A motor lies flat and the rest of its gear train stands upright. I need the gear that turns the corner and drives the next wheel.

Datum: its own upright axis, a fixed 2 mm steel pin, with z = 0 at the motor's axis, which crosses it. The motor's acetal pinion has 10 teeth, module 0.5, 20°, profile shift +0.2, and covers radii 4.6 to 10.6 mm. We want a reduction of 3.2 here. The next wheel, also acetal, has 42 teeth, module 0.5, shift −0.3, and stands 13.5 mm away between z −1.6 and 1.4. That step is to be 3.5. Below it the same wheel has a pinion of 3.65 mm tip radius.

The case supports you at z −5.5 and stops you at 1.8. Speed is 2,340 rpm, greased; a stalled motor gives 2.2 mN m. 200,000 a year.

The two ratios fix the teeth: 32 on a face gear for the motor, and 12 on a spur pinion for the next wheel. I mould both in one piece of PA6, since both mates are acetal and unlike plastics wear better together.

The face teeth lie between radii 8.2 and 9.2 mm, where the motor's pinion rolls at 2.6 to 2.9 mm, within its flanks. They end at z −2.15, 0.55 mm under the next wheel. The disc is 18.8 mm across, so it passes the neighbouring pinion with 0.45 mm to spare.

The spur pinion has a shift of +0.3 to match the wheel's −0.3, which keeps the centres at 13.5. At stall it carries 2.2 x 3.2 / 3 = 2.3 N, about 5 MPa at the tooth's root.

A 4.7 mm hub stands on the case at z −5.5, and the top at 1.6 leaves 0.2 mm of end play. The bore is 2.1 mm.

The model, in FreeCAD:

```python
"""Crown gear. Face gear with a pinion on top, z = 0 at the motor's axis"""

import FreeCAD as App
import Part
from FreeCAD import Vector
from math import acos, cos, pi, radians, sin, tan

THIN_WALL = 1.4
LEAD_IN = 0.3
GEAR_BORE = 2.1
MODULE = 0.5
PRESSURE = 20.0
ADDENDUM = 1.0
BACKLASH = 0.1
MOTOR_TEETH = 10
CROWN_TEETH = 32
PINION_TEETH = 12
MOTOR_SHIFT = 0.2
PINION_SHIFT = 0.3
GEAR_LOW = -5.5
GEAR_HIGH = 1.6
GEAR_HUB = 4.7
CROWN_ROOT_Z, CROWN_TIP_Z, CROWN_RING = -3.25, -2.15, (8.2, 9.2)


def peg(d, z0, z1):
    """A round post, d across, from z0 up to z1."""
    return Part.makeCylinder(d / 2, z1 - z0, Vector(0, 0, z0))


def bore(d, z0, z1, lead=LEAD_IN):
    """A hole from its mouth at z0, which has a lead-in, up to z1."""
    mouth = Part.makeCone(d / 2 + lead, d / 2, lead, Vector(0, 0, z0))
    return mouth.fuse(peg(d, z0 + lead, z1))


def involute(angle):
    return tan(angle) - angle


def toothed(teeth, root, flank, z=0.0):
    """A gear's outline, one tooth on +x. flank: (radius, half the tooth's angle) at its foot, middle and tip."""
    def point(r, angle):
        return Vector(r * cos(angle), r * sin(angle), z)

    edges, pitch, (foot_r, foot) = [], 2 * pi / teeth, flank[0]
    for k in range(teeth):
        up = [point(r, k * pitch - half) for r, half in flank]
        down = [point(r, k * pitch + half) for r, half in reversed(flank)]
        gap = [down[-1]]
        if root < foot_r:
            gap += [point(root, k * pitch + foot), point(root, (k + 1) * pitch - foot)]
        gap.append(point(foot_r, (k + 1) * pitch - foot))
        edges += [Part.Arc(*up).toShape(), Part.makeLine(up[-1], down[0]), Part.Arc(*down).toShape()]
        edges += [Part.makeLine(a, b) for a, b in zip(gap, gap[1:])]
    return Part.Face(Part.Wire(edges))


def half_tooth(teeth, shift, r):
    """Half the angle that a spur tooth takes up at radius r."""
    pressure = radians(PRESSURE)
    base = MODULE * teeth / 2 * cos(pressure)
    return (pi / 2 + 2 * shift * tan(pressure) - BACKLASH / 2 / MODULE) / teeth + involute(pressure) - involute(acos(min(base / r, 1)))


def spur(teeth, shift=0.0, z=0.0):
    pitch_r = MODULE * teeth / 2
    root, tip = pitch_r + MODULE * (shift - 1.25), pitch_r + MODULE * (shift + ADDENDUM)
    foot = max(root, pitch_r * cos(radians(PRESSURE)))
    return toothed(teeth, root, [(r, half_tooth(teeth, shift, r)) for r in (foot, 0.55 * foot + 0.45 * tip, tip)], z)


def crown_tooth(r):
    """The section at radius r of a face-gear tooth on +x, under the motor's pinion: a rack that fits the pinion where they roll."""
    rolling = r * MOTOR_TEETH / CROWN_TEETH
    slope = tan(acos(MODULE * MOTOR_TEETH / 2 * cos(radians(PRESSURE)) / rolling))
    half = pi * r / CROWN_TEETH - rolling * half_tooth(MOTOR_TEETH, MOTOR_SHIFT, rolling) - BACKLASH / 2
    foot, tip = (min(half - (z + rolling) * slope, pi * r / CROWN_TEETH - 0.1) for z in (CROWN_ROOT_Z, CROWN_TIP_Z))
    return Part.makePolygon([
        Vector(r, -foot, CROWN_ROOT_Z),
        Vector(r, foot, CROWN_ROOT_Z),
        Vector(r, tip, CROWN_TIP_Z),
        Vector(r, -tip, CROWN_TIP_Z),
        Vector(r, -foot, CROWN_ROOT_Z),
    ])


tooth = Part.makeLoft([crown_tooth(r) for r in CROWN_RING], True, True)
crown = [tooth.rotated(Vector(0, 0, 0), Vector(0, 0, 1), k * 360 / CROWN_TEETH) for k in range(CROWN_TEETH)]

gear = peg(2 * CROWN_RING[1] + 0.4, CROWN_ROOT_Z - THIN_WALL, CROWN_ROOT_Z)
pinion = spur(PINION_TEETH, PINION_SHIFT, CROWN_ROOT_Z).extrude(Vector(0, 0, GEAR_HIGH - CROWN_ROOT_Z))
hub = peg(GEAR_HUB, GEAR_LOW, CROWN_ROOT_Z - THIN_WALL)
gear = gear.multiFuse(crown + [pinion, hub]).removeSplitter()
gear = gear.cut(bore(GEAR_BORE, GEAR_LOW, GEAR_HIGH)).removeSplitter()

result = gear
Part.show(result)
```
